Two 6201 bearings (12 × 32 × 10 mm) carry a countershaft in a robot's wrist drive; this part holds them on the arm's frame. Datum: the shaft's axis in the frame's top face. The shaft's shoulders put the bearings at −12 to −2 mm and 28.5 to 38.5 mm. Between them a pinion with 30 mm flanges fills 7.5 to 26.5 mm. Its endless belt, 15 mm wide and 3.6 mm thick, pulls toward −x with up to 800 N, and must go in before the shaft. A wheel turns below −14.5 mm, its 20 mm hub reaching up to the lower bearing; at −20 mm its belt pulls toward +x with 270 N.

The frame, 10.5 mm thick, has a 41 mm hole lengthened by 4 mm along x, and M4 threads at x ±14, y ±25. The block slides 2 mm either way, drawn by an M3 screw from +x, 3 mm up. A deck lies at 42 mm. 500 a year.

A bearing on each side of the pinion avoids an overhung belt load, so the block is a yoke. I mill it from 6061 bar, bore both seats in one pass so that they line up, and cut the jaw last.

The jaw is open toward −x for the belt. Its back stands 4.5 mm from the pinion's flanges: the 3.6 mm belt can lie there while the shaft comes down through the 32 mm upper bore, which its 30 mm flanges pass.

That back is 7.5 × 40 mm. The upper bearing takes 59% of 800 N and 32% of 270 N, about 560 N, 26.5 mm above the foot, so it bends with 14,800 / 375 = 40 MPa.

The lower bearing sits between a 1.5 mm lip and a circlip; the upper one floats. A 40 mm round boss carries the lower seat down through the frame. The foot is 54 × 62 × 7 mm, with slots for the 4 mm of travel and an M3 thread for the pulling screw.

The part in FreeCAD (millimetres):

```python
"""Bearing block. A yoke with one bearing on each side of the pinion: the lower is located by lip and circlip, the upper floats."""

import math
import FreeCAD as App
import Part
from FreeCAD import Vector

UP = Vector(0, 0, 1)
PITCH = {3: 0.5, 4: 0.7, 5: 0.8, 6: 1, 10: 1.5, 12: 1}  # ISO coarse; M12 is fine
CLEAR = {3: 3.4, 4: 4.5, 5: 5.5, 6: 6.6}  # ISO 273 medium
DRILL_POINT = 140
LEAD_IN = 0.5


def grid(length, width, x=0, y=0):
    return [(x + a * length / 2, y + b * width / 2) for a, b in ((-1, -1), (1, -1), (1, 1), (-1, 1))]


def tapped_hole(at, along, d, depth):
    """The tools for a tapped hole: the thread, its core drill and the drill's point."""
    core = round(d - PITCH[d], 2) / 2
    drilled_to = depth + 2 * PITCH[d]
    return [
        Part.makeCylinder(d / 2, depth + 1, at - along, along),
        Part.makeCylinder(core, drilled_to, at, along),
        Part.makeCone(core, 0, core / math.tan(math.radians(DRILL_POINT / 2)), at + along * drilled_to, along),
    ]


class PINION:
    width = 16
    rim = 30
    shoulder = 11
    collar = 3.5


PLATE_T = 6
PLATE_TRAVEL = 4


class BEARING:  # 6201, and a DIN 472 ring for its bore
    d = 32
    width = 10
    groove = 33.7
    groove_w = 1.3


BELT_WAY = 4.5  # from the pinion's flange to the yoke's back: the S5M belt, 3.6 over its teeth, lies there while the countershaft goes in


class BLOCK:
    length = 54
    width = 62
    flange = 7
    corner = 5
    body = 40
    below = 13.5
    lip = 1.5
    lip_bore = 27
    slots = (28, 50)
    throat = PINION.rim / 2 + BELT_WAY


BEARINGS_Z = (BLOCK.lip - BLOCK.below, BLOCK.lip - BLOCK.below + BEARING.width + PINION.shoulder + PINION.width + PINION.collar)
CIRCLIP_Z, BLOCK_TOP, BLOCK_JAW = BEARINGS_Z[0] + BEARING.width, BEARINGS_Z[1] + BEARING.width, BEARINGS_Z[1] - 1


def cut_bore(shape, d, top, bottom):
    """Subtracts a bore that opens at the top, with its lead-in."""
    bore = Part.makeCylinder(d / 2, top - bottom, Vector(0, 0, bottom))
    mouth = Part.makeCone(d / 2, d / 2 + LEAD_IN, LEAD_IN, Vector(0, 0, top - LEAD_IN))
    return shape.cut(bore).cut(mouth)


def slot(x, y, screw, height):
    r, half = CLEAR[screw] / 2, PLATE_TRAVEL / 2
    a, b = Vector(x - half, y - r, 0), Vector(x + half, y - r, 0)
    c, d = Vector(x + half, y + r, 0), Vector(x - half, y + r, 0)
    outline = Part.Wire([
        Part.LineSegment(a, b).toShape(),
        Part.Arc(b, Vector(x + half + r, y, 0), c).toShape(),
        Part.LineSegment(c, d).toShape(),
        Part.Arc(d, Vector(x - half - r, y, 0), a).toShape(),
    ])
    return Part.Face(outline).extrude(UP * height)


def block_plate():
    plate = Part.makeBox(BLOCK.length, BLOCK.width, BLOCK.flange, Vector(-BLOCK.length / 2, -BLOCK.width / 2, 0))
    corners = [e for e in plate.Edges if e.BoundBox.ZLength > BLOCK.flange / 2]
    return plate.makeFillet(BLOCK.corner, corners)


def tower():
    """Round about the upper bearing, square at the back."""
    front = Part.makeCylinder(BLOCK.body / 2, BLOCK_TOP)
    back = Part.makeBox(BLOCK.length / 2, BLOCK.body, BLOCK_TOP, Vector(0, -BLOCK.body / 2, 0))
    return front.fuse(back).removeSplitter()


block = block_plate().fuse(tower()).removeSplitter()
block = block.cut(Part.makeBox(BLOCK.length, BLOCK.width, BLOCK_JAW - BLOCK.flange,
                               Vector(BLOCK.throat - BLOCK.length, -BLOCK.width / 2, BLOCK.flange)))

boss = Part.makeCylinder(BLOCK.body / 2, BLOCK.below - LEAD_IN, Vector(0, 0, LEAD_IN - BLOCK.below))
boss_chamfer = Part.makeCone(BLOCK.body / 2 - LEAD_IN, BLOCK.body / 2, LEAD_IN, Vector(0, 0, -BLOCK.below))
block = block.fuse(boss.fuse(boss_chamfer)).removeSplitter()

for x, y in grid(*BLOCK.slots):
    block = block.cut(slot(x, y, 4, BLOCK.flange))

block = cut_bore(block, BEARING.d, BLOCK_TOP, BEARINGS_Z[0])
block = block.cut(Part.makeCylinder(BLOCK.lip_bore / 2, BLOCK.below + BLOCK_TOP + 2, Vector(0, 0, -BLOCK.below - 1)))
block = block.cut(Part.makeCylinder(BEARING.groove / 2, BEARING.groove_w, Vector(0, 0, CIRCLIP_Z)))

for tool in tapped_hole(Vector(BLOCK.length / 2, 0, PLATE_T / 2), Vector(-1, 0, 0), 3, 7.5):
    block = block.cut(tool)

result = block.removeSplitter()
Part.show(result)
```
